A lid is needed over the video transmitter in the right wing root of a small aircraft. It must stay put in flight and come out with one finger.

Datum: on the body's centre plane, 190 ahead of its tail face and 10 below the lid's ledge; x right, y ahead, z up, in mm.
- Recess: 35 (x) by 62 (y), corner radius 6, centred on x = 85.5, y = 66. Its walls open 1 degree upward.
- The lid rests on a ledge at z = 10, 3 wide all round.
- A finger notch 16 wide, centred on x = 81, runs under the front edge.
- The lid's top continues the wing's surface.
- The transmitter gives off 4.4 W through five upright fins, 0.8 thick at 4 pitch and 23 long, centred on x = 85.5, y = 65. They rise to z = 15.5.
- A 3 mm whip aerial stands at x = 91, y = 45.
- Sections under 3 mm don't fill in our presses.
- Yearly need: 5,000.

The lid needs a firm fit without a catch, and a way out for heat. Steam-moulded bead foam suits the first: it is light, and it gives enough to hold itself in. But it insulates, so the heat must leave through a window.

The body is 0.2 mm clear of the recess on every side. Six small half-round ribs reach 0.25 mm past the recess wall and crush as the lid goes in. Only they grip, so moulding scatter in the outline matters little. The two end ribs sit 8 mm outboard of centre, which keeps the front one clear of the finger notch. The sides open 1 degree upward like the recess.

A window of 20.8 x 27 mm leaves 2 mm of air round the fin pack. The aerial passes a separate 5 mm hole. Between hole and window 4 mm of foam remains, enough to fill.

CAD program (FreeCAD, mm):

```python
"""Right cover."""

import math
import FreeCAD as App
import Part
from FreeCAD import Vector

POD = [(-200, 30, 25, 28, 3.4), (-160, 36, 32, 36, 2.8), (-110, 44, 41, 46, 2.3), (-40, 50, 47, 55, 2.0),
       (60, 53, 50, 57, 2.0), (150, 57, 45, 53, 2.2), (220, 57, 39, 50, 2.5), (320, 57, 35, 45, 2.3)]
NOSE_START = 185
NOSE_TIP = 312
NOSE_FULLNESS = 2.3
TAIL_ROUND = -174
TAIL_TIP = -195
BLEND, LEAD_FILLET, TRAIL_FILLET = 1.25, 0.55, 0.085  # how far the wing root flares into the pod
RIBS = [0, 8, 15, 21, 26, 30, 33, 36, 39, 42, 45, 48, 51, 54, 57, 60, 63, 67, 72, 78, 85, 93, 102, 111, 120, 129, 138]
JOINT_Y = 180
WING = [(0, 190, -95, 28, 0), (115, 138, -95, 25, 0), (170, 113, -98, 23, 0), (245, 79, -110, 21, 0), (380, 18, -144, 17.5, 0),
        (515, -43, -179, 14, 0), (548, -58, -187, 13, 0), (570, -73, -193, 12, 0), (586, -93, -198, 10, 0.5),
        (597, -119, -202, 7.5, 2), (603, -148, -206, 5, 4), (606.5, -185, -210, 2, 6)]
ROOT_X = 115
EDGE_R = 1.5  # trailing edges are 3 thick, the least that foam fills
CAMBER, REFLEX_AT = 0.45, 0.88  # reflexed aerofoil
COVER_AT = (85.5, 66)
COVER_W = 35
COVER_L = 62
COVER_R = 6
COVER_Z = 10
COVER_PLAY, CRUSH, CRUSH_R = 0.2, 0.25, 1.5  # a cover lies clear of its seat, and six crush ribs hold it
CRUSH_SIDE_Y, CRUSH_END_X = 18, 8
AERIAL_AT = (91, 45)
AERIAL_HOLE = 5
SINK_Y = 65
SINK_L = 23
SINK_FINS = 5
SINK_PITCH = 4
SINK_T = 0.8
SINK_GAP = 2


def table(rows, at):
    """The columns of a table at one station, on curves that never overshoot its rows."""
    k = min(max(sum(row[0] <= at for row in rows) - 1, 0), len(rows) - 2)
    step = rows[k + 1][0] - rows[k][0]
    t = min(max((at - rows[k][0]) / step, 0), 1)

    def slope(i, col):
        sides = (min(max(j, 0), len(rows) - 2) for j in (i - 1, i))
        p, q = ((rows[j + 1][col] - rows[j][col]) / (rows[j + 1][0] - rows[j][0]) for j in sides)
        return 2 * p * q / (p + q) if p * q > 0 else 0

    return [(1 - t) ** 2 * ((1 + 2 * t) * rows[k][col] + t * step * slope(k, col))
            + t * t * ((3 - 2 * t) * rows[k + 1][col] + (t - 1) * step * slope(k + 1, col)) for col in range(1, len(rows[0]))]


def aerofoil(y, lead, trail, thick, edge=EDGE_R):
    """Square of the half thickness at y: thickest at a third of the chord, with round edges."""
    s = (lead - y) / (lead - trail)
    return max(1.69 * thick ** 2 * s * (1 - s) ** 2 + edge ** 2 * math.tanh(2 * (y - trail) / edge) * math.tanh(2 * (lead - y) / edge), 0)


def wing_row(x):
    return table(WING, abs(x))


def skin(x, y, end=NOSE_TIP):
    """Square of the half height over (x, y), negative outside the outline, and the share by which the top is fuller than the underside."""
    lead, trail, thick, rise = wing_row(x)
    out = max(y - lead, trail - y)
    wing = aerofoil(y, lead, trail, thick, EDGE_R + rise / 15) if out < 0 else -out * (2 * EDGE_R + out * (LEAD_FILLET if y >= lead else TRAIL_FILLET))
    camber = CAMBER * (REFLEX_AT - min(max((lead - y) / (lead - trail), 0), 1))
    if abs(x) >= ROOT_X:
        return wing, camber
    half, top, belly, full = table(POD, y)
    across, size = abs(x) / half, ((top + belly) / 2) ** 2
    ends = max((y - NOSE_START) / (NOSE_TIP - NOSE_START), 0) ** NOSE_FULLNESS + max((TAIL_ROUND - y) / (TAIL_ROUND - TAIL_TIP), 0) ** 3 + max((y - end) / 15, 0) ** 3
    pod = size * ((1 - across ** full if across < 1 else -full * math.log(across)) - ends)
    mix = max(1 - abs(pod - wing) / (BLEND * size), 0)
    share = 1 - mix ** 2 / 2 if pod > wing else mix ** 2 / 2
    return max(pod, wing) + BLEND * size * mix ** 3 / 6, share * (top - belly) / (top + belly) + (1 - share) * camber


def height(x, y, side, end=NOSE_TIP):
    """Z of the top (side 1) or the underside (side -1)."""
    square, camber = skin(x, y, end)
    return math.sqrt(max(square, 0)) * (side + camber) + wing_row(x)[3]


def last(inside, start, stop):
    """Where a way from start to stop leaves the skin."""
    for _ in range(30):
        middle = (start + stop) / 2
        start, stop = (middle, stop) if inside(middle) else (start, middle)
    return start


def rib(point, lead, trail, count):
    """A closed section; point(y, side) gives its two faces, closer together toward the edges."""
    ys = [trail + (lead - trail) * (1 + math.cos(math.pi * k / count)) / 2 for k in range(1, count)]
    nose, tail = ((point(y, 1) + point(y, -1)) * 0.5 for y in (lead, trail))
    points = [nose, *(point(y, -1) for y in ys), tail, *(point(y, 1) for y in ys[::-1])]
    curve = Part.BSplineCurve()
    curve.interpolate(Points=points, PeriodicFlag=True, Parameters=[float(k) for k in range(len(points) + 1)])
    return Part.Wire([curve.toShape()])


def centre_skin():
    """Body and wing roots in one loft, from which the lid takes its top."""
    end, ribs = JOINT_Y + 22, []
    for x in [*(-x for x in RIBS[:0:-1]), *RIBS]:
        lead, trail = (last(lambda y: skin(x, y, end)[0] > 0, 0, far) for far in (end + 20, TAIL_TIP - 5))
        ribs.append(rib(lambda y, side: Vector(x, y, height(x, y, side, end)), lead, trail, 36))
    return Part.makeLoft(ribs, True, False, False, 8)


def rounded_rectangle(at, width, length, radius, z):
    arcs = []
    for i, j, angle in ((1, 1, 0), (-1, 1, 90), (-1, -1, 180), (1, -1, 270)):
        centre = Vector(at[0] + i * (width / 2 - radius), at[1] + j * (length / 2 - radius), z)
        arcs.append(Part.makeCircle(radius, centre, Vector(0, 0, 1), angle, angle + 90))
    edges = []
    for arc, following in zip(arcs, arcs[1:] + arcs[:1]):
        edges += [arc, Part.makeLine(arc.valueAt(arc.LastParameter), following.valueAt(following.FirstParameter))]
    return Part.Wire(edges)


def tapered_block(at, width, length, radius, amount, taper):
    """A rounded rectangle drawn up from COVER_Z, narrower toward the top if taper is positive."""
    grow = -amount * math.tan(math.radians(taper))
    bottom = rounded_rectangle(at, width, length, radius, COVER_Z)
    top = rounded_rectangle(at, width + 2 * grow, length + 2 * grow, radius + grow, COVER_Z + amount)
    return Part.makeLoft([bottom, top], True, True)


def tapered_pin(at, radius, amount, taper):
    grow = -amount * math.tan(math.radians(taper))
    return Part.makeCone(radius, radius + grow, amount, Vector(at[0], at[1], COVER_Z))


def cover_blank():
    inset = CRUSH_R - CRUSH
    ribs = [spot for i in (-1, 1) for spot in ((CRUSH_END_X, i * (COVER_L / 2 - inset)), *((j * (COVER_W / 2 - inset), i * CRUSH_SIDE_Y) for j in (-1, 1)))]
    block = tapered_block(COVER_AT, COVER_W - 2 * COVER_PLAY, COVER_L - 2 * COVER_PLAY, COVER_R - COVER_PLAY, 20, -1)
    pins = [tapered_pin((COVER_AT[0] + x, COVER_AT[1] + y), CRUSH_R, 20, -1) for x, y in ribs]
    return block.multiFuse(pins).removeSplitter().common(centre_skin())


aerial = tapered_pin(AERIAL_AT, AERIAL_HOLE / 2, 20, 1)
# air from inside the body and from the finger notch leaves between the transmitter's fins
sink = tapered_block((COVER_AT[0], SINK_Y), (SINK_FINS - 1) * SINK_PITCH + SINK_T + 2 * SINK_GAP, SINK_L + 2 * SINK_GAP, 3, 20, 1)
cover = cover_blank().cut(aerial).cut(sink).removeSplitter()

result = cover
Part.show(result)
```
